- Carries the wire feeder behind a welding robot's elbow, and guides the cables there. Datum: elbow pivot; x forward, y left, z up.
- Seat: a pad at z = 94 with four M6 threads at x = −44, 28 and y = −45, −1. A grease plug at (−8, −12) must stay reachable.
- Feeder: two M10 bolts at x = −122, y = ±46, adjustable 10 mm fore and aft; 4.2 kg, centred at x = −165; up to 3 g.
- Cable clips, M6: (−60, −44), (−202, −44) and (85, −158).
- Lead drum: two M4 at (−10, ±36); its foot covers x = −20 to 4, y = ±48. M8 eye bolt at (−46, 46).
- Motor leads rise through rubber bushes, made for 35 mm holes, at (19, 75) and (112, 94).
- At this height the lower arm sweeps the space right of y = −88, but never ahead of x = 30.
- Spatter; hands near the edges.
- 400 needed yearly.

One flat plate can reach all these points, so I cut it from 5 mm S235 and bend it once. The feeder hangs 121 mm behind the rear pad screws: 4.2 × 9.81 × 3 × 0.121 = 15 N m. Across the row of holes there, about 116 mm of width remains, and the stress is 15,000 / (116 × 5² / 6) = 31 MPa. Five millimetres also gives the clip and drum screws enough thread without nuts.

The clip at y = −158 lies out in the lower arm's plane. A tongue 49 mm wide reaches it ahead of the arm's sweep. The feeder bolts get slots 11 mm wide with 20 mm between end centres, for the ±10 mm. A 14 mm hole in the tray bares the grease plug, but the lead drum's foot lies over it and by itself would shut it in. So I ask the drum stand's designer for a 14 mm hole in that foot too, at (−8, −12), drilled from below after bending, since it ends within 1 mm of the bend. The plug can be reached only through both holes, so until the foot has its own, that need isn't met. An upturned lip runs along the front of the left edge. The outer edges are broken by 0.4 mm on both faces while the blank is flat, since cables and hands touch them and the laser leaves them sharp.

The model, in CadQuery:

```python
"""Feeder tray. Here x runs to the left, y back and z up; the origin lies on the pad's face, 94 above the elbow pivot."""

import math
import cadquery as cq

EDGE_BREAK = 0.4  # on cut edges that a hand meets
CLEAR = {3: 3.4, 4: 4.5, 5: 5.5, 6: 6.6, 8: 9, 10: 11, 12: 13.5, 16: 18}


def grid(width, height, u=0, v=0):
    return [(u + i * width / 2, v + j * height / 2) for i, j in ((1, 1), (-1, 1), (-1, -1), (1, -1))]


def on_tray(*spots):
    """Spots of the arm as they lie on the tray, which is turned by a quarter."""
    return [(y, -x) for x, y in spots]


TRAY_T = 5
TRAY_HOLES, J3_PLUG_HOLE = grid(72, 44, -8, -23), (-8, -12)
COIL_R, COIL_X, COIL_PITCH = 75, 31, 8  # the outer turn, the first lead, and lead to lead
DRUM_FEET = [(-10, 36), (-10, -36)]
TRAY_LIP, TRAY_BACK, FEEDER_BOLTS = 122, 214, [(-122, 46), (-122, -46)]
WRIST_HOLE, J4_HOLE, GROMMET_D, EYE_BOLT_AT = (COIL_X - 1.5 * COIL_PITCH, COIL_R), (112, 94), 35, (-46, 46)
TRAY_CLIPS = [(-60, -44), (-202, -44)]
TONGUE_CLIP = (85, -158)
BEND_R = TRAY_T
LIP_H = 22  # the straight part above the bend
LIP_V0, LIP_V1 = -140, -20
LIP_W, LIP_V = LIP_V1 - LIP_V0, (LIP_V0 + LIP_V1) / 2

# corners (u, v, radius); the two on the bend line stay sharp
TONGUE = [(-78, -20, 8), (-100, -46, 8), (-168, -46, 8), (-168, -95, 8), (-69, -95, 8), (-64, -60, 8), (-48, -40, 8)]
EDGE = [(50, -40, 6), (70, -58, 6), (70, LIP_V0, 8), (TRAY_LIP, LIP_V0, 0), (TRAY_LIP, LIP_V1, 0), (112, LIP_V1, 6), (104, 12, 8), (60, 28, 8),
        (60, TRAY_BACK, 8), (-78, TRAY_BACK, 8), *TONGUE]


def at_corner(edge, radius):
    """Whether an upright edge stands on a corner of this radius."""
    c = edge.Center()
    return any(r == radius and math.hypot(c.x - u, c.y - v) < 0.01 for u, v, r in EDGE)


# the flat plate, up to the bend
plate = cq.Workplane("XY").polyline([(u, v) for u, v, _ in EDGE]).close().extrude(TRAY_T)
for radius in (6, 8):
    plate = plate.edges("|Z").filter(lambda e: at_corner(e, radius)).fillet(radius)
plate = plate.faces("|Z").edges("not >X").chamfer(EDGE_BREAK)

plate = (
    plate.faces(">Z").workplane(origin=(0, 0, 0))
    .pushPoints(on_tray(*TRAY_HOLES)).hole(CLEAR[6])
    .pushPoints(on_tray(EYE_BOLT_AT)).hole(CLEAR[8])
    .pushPoints(on_tray(J3_PLUG_HOLE)).hole(14)
    .pushPoints(on_tray(WRIST_HOLE, J4_HOLE)).hole(GROMMET_D)
    .pushPoints(on_tray(*TRAY_CLIPS, TONGUE_CLIP)).hole(6)
    .pushPoints(on_tray(*DRUM_FEET)).hole(4)
    .pushPoints(on_tray(*FEEDER_BOLTS)).slot2D(20 + CLEAR[10], CLEAR[10], 90).cutThruAll()
)

# the bend
section = cq.Sketch().rect(LIP_W, TRAY_T).vertices().chamfer(EDGE_BREAK)
hinge = TRAY_T / 2 + BEND_R
knee = (
    cq.Workplane("YZ", origin=(TRAY_LIP, LIP_V, TRAY_T / 2))
    .placeSketch(section)
    .revolve(90, (0, hinge, 0), (-1, hinge, 0))
)

# the upright lip
lip = (
    cq.Workplane("XY")
    .box(TRAY_T, LIP_W, LIP_H)
    .edges("|X and >Z").fillet(6)
    .faces("|X").edges("not <Z").chamfer(EDGE_BREAK)
    .translate((TRAY_LIP + BEND_R + TRAY_T / 2, LIP_V, TRAY_T + BEND_R + LIP_H / 2))
)

result = plate.union(knee, clean=False).union(lip, clean=False)
```
